At the front of a zoom lens, a fixed sleeve carries a focus ring that the user turns, and a felt ring that wipes the sliding barrel. One part must keep both from coming off forwards. It is the last to go on the sleeve, from the front.

Sizes in mm, from the sleeve's front end:
- Sleeve: 78.5 outside diameter.
- Felt: flush with the sleeve's end, from 70.4 to 76.8 diameter.
- Focus ring: its front face is 1.2 behind the sleeve's end and spans diameters 79.4 to 80. It needs 0.1 of end play.
- Barrel: 70.8 diameter, slides through and must not be touched.
- With the barrel in, a flange of 76 diameter stops 1.1 ahead of the sleeve's end.

The part is in plain sight and is handled. Volume: 60,000 a year.

An L-shaped section does both jobs. The skirt slips over the sleeve with 0.05 mm all round for glue and ends 1.1 mm behind the sleeve's front, which leaves the focus ring its 0.1 mm of play. The lip turns in over the sleeve's end and the felt, down to 71.6 mm diameter. It covers most of the felt's face and still clears the barrel by 0.4 mm.

The lip is 1 mm thick, because the barrel's flange comes to 1.1 mm. The outside is 81 mm across, so the skirt is 1.2 mm thick and its rear face covers the whole front face of the focus ring. The front edge is bevelled for the fingers.

Black polycarbonate, moulded, is enough, since the ring carries only the push of a hand. The mould parts at the rear face, and the outside tapers forward from it.

The model, in FreeCAD:

```python
"""End ring. z runs forward along the lens's axis; the sleeve's front end lies at z = 79.4."""

import FreeCAD as App
import Part
from FreeCAD import Vector

SLEEVE_END = 79.4
RING_R = 40.4
END_Z = (78.3, 80.4)

z0, z1 = END_Z
profile = Part.makePolygon([
    Vector(39.3, 0, z0),
    Vector(RING_R + 0.1, 0, z0),
    Vector(RING_R + 0.07, 0, z1 - 0.4),
    Vector(RING_R - 0.3, 0, z1),
    Vector(35.8, 0, z1),
    Vector(35.8, 0, SLEEVE_END),
    Vector(39.3, 0, SLEEVE_END),
    Vector(39.3, 0, z0),
])
result = Part.Face(profile).revolve(Vector(0, 0, 0), Vector(0, 0, 1), 360)
Part.show(result)
```
